A small servo drives its linkage through an arm that users push on by thumb and secure with one M2 x 4 screw, whose head is 4.0 mm across. The steel output has a 21-tooth spline, 4.8 mm over the teeth and 4.3 mm at the root, 3.0 mm long, with at least 3 mm of thread to be used in its end. The servo's case lies 3.2 mm below the spline's end face. Wire links 0.9 mm thick hook in at several radii, the farthest 15 mm from the axis, where the pull reaches 15 N in the plane of rotation. The arm turns 90 degrees each way, indoors. One goes with every servo, which makes 500,000 a year.

PA6 suits a part that is pushed onto steel teeth and hooked by wire: it is tough and gives a little. It is injection moulded, with the spline formed by the core.

The socket is 0.03 mm under the spline, a thumb's push fit, with a 0.4 mm lead-in. It is 2.7 mm deep, so the hub ends 0.5 mm above the case. The 7 mm hub leaves 1.1 mm of wall over the teeth.

Under the screw head I leave a 0.8 mm web, so 3.2 mm of the screw is in the thread. A 4.6 mm recess, 0.9 mm deep, takes the lower half of the head.

The arm is 1.6 mm thick and tapers from 5.4 mm at the axis to 3.6 mm at the tip. At the hub's edge it is 5.0 mm wide, and the stress is 15 x 11.5 / (1.6 x 5.0² / 6) = 26 MPa, which PA6 carries. Five 1.0 mm holes, 2.2 mm apart, give radii from 6.2 to 15 mm.

The model, in CadQuery:

```python
"""Horn. Its origin is the floor of the splined socket."""

import math
import cadquery as cq

DRAFT = 0.5
SPLINE_D, SPLINE_ROOT_D, SPLINE_TEETH = 4.8, 4.3, 21
HORN_HUB_D, HORN_TIP_D, HORN_ROOT_W, HORN_ARM_T = 7.0, 3.6, 5.4, 1.6
HORN_SOCKET_L, HORN_WEB, HORN_RECESS_D, HORN_RECESS_H = 2.7, 0.8, 4.6, 0.9
HORN_GRIP, HORN_LEAD_IN, HORN_BORE = 0.03, 0.4, 2.2  # the socket is that much under the spline: a thumb's push fit
HORN_REACH, HORN_HOLES, HORN_HOLE_PITCH, HORN_HOLE_D = 15, 5, 2.2, 1.0


def upward(z):
    return cq.Plane(origin=(0, 0, z), xDir=(1, 0, 0), normal=(0, 0, 1))


def downward(z):
    return cq.Plane(origin=(0, 0, z), xDir=(1, 0, 0), normal=(0, 0, -1))


def polar(radius, angle):
    return radius * math.cos(angle), radius * math.sin(angle)


def serration(teeth, root_d, crest_d):
    """Flat crests and roots, a fifth of the pitch wide."""
    pitch = math.tau / teeth
    corners = ((root_d, -0.4), (crest_d, -0.1), (crest_d, 0.1), (root_d, 0.4))
    points = [polar(d / 2, (k + f) * pitch) for k in range(teeth) for d, f in corners]
    return cq.Workplane("XY").polyline(points).close()


def spline_teeth(under=0.0):
    return serration(SPLINE_TEETH, SPLINE_ROOT_D - under, SPLINE_D - under)


top = HORN_WEB + HORN_RECESS_H

# where the arm's straight flank leaves the hub's circle
hub_r, tip_r, root_y = HORN_HUB_D / 2, HORN_TIP_D / 2, HORN_ROOT_W / 2
slope = (root_y - tip_r) / HORN_REACH
a, b, c = 1 + slope**2, slope * root_y, root_y**2 - hub_r**2
neck_x = (-b - math.sqrt(b**2 - a * c)) / a
neck_y = root_y + slope * neck_x

arm = (
    cq.Workplane(upward(top - HORN_ARM_T))
    .moveTo(neck_x, neck_y)
    .lineTo(-HORN_REACH, tip_r)
    .threePointArc((-HORN_REACH - tip_r, 0), (-HORN_REACH, -tip_r))
    .lineTo(neck_x, -neck_y)
    .threePointArc((hub_r, 0), (neck_x, neck_y))
    .close()
    .extrude(HORN_ARM_T, taper=2 * DRAFT)
)
hub = (
    cq.Workplane(downward(top - HORN_ARM_T))
    .circle(HORN_HUB_D / 2)
    .extrude(top - HORN_ARM_T + HORN_SOCKET_L, taper=2 * DRAFT)
)
socket = spline_teeth(HORN_GRIP).extrude(-HORN_SOCKET_L)
lead_in = cq.Workplane(
    obj=cq.Solid.makeCone(
        SPLINE_ROOT_D / 2 + HORN_LEAD_IN,
        SPLINE_ROOT_D / 2 - HORN_LEAD_IN,
        2 * HORN_LEAD_IN,
        pnt=cq.Vector(0, 0, -HORN_SOCKET_L),
    )
)

horn = (
    arm.union(hub)
    .cut(socket)
    .cut(lead_in)
    .copyWorkplane(cq.Workplane(upward(top)))
    .pushPoints([(0, 0)])
    .cboreHole(HORN_BORE, HORN_RECESS_D, HORN_RECESS_H, top)
    .pushPoints([(k * HORN_HOLE_PITCH - HORN_REACH, 0) for k in range(HORN_HOLES)])
    .hole(HORN_HOLE_D, HORN_ARM_T)
)

result = horn
```
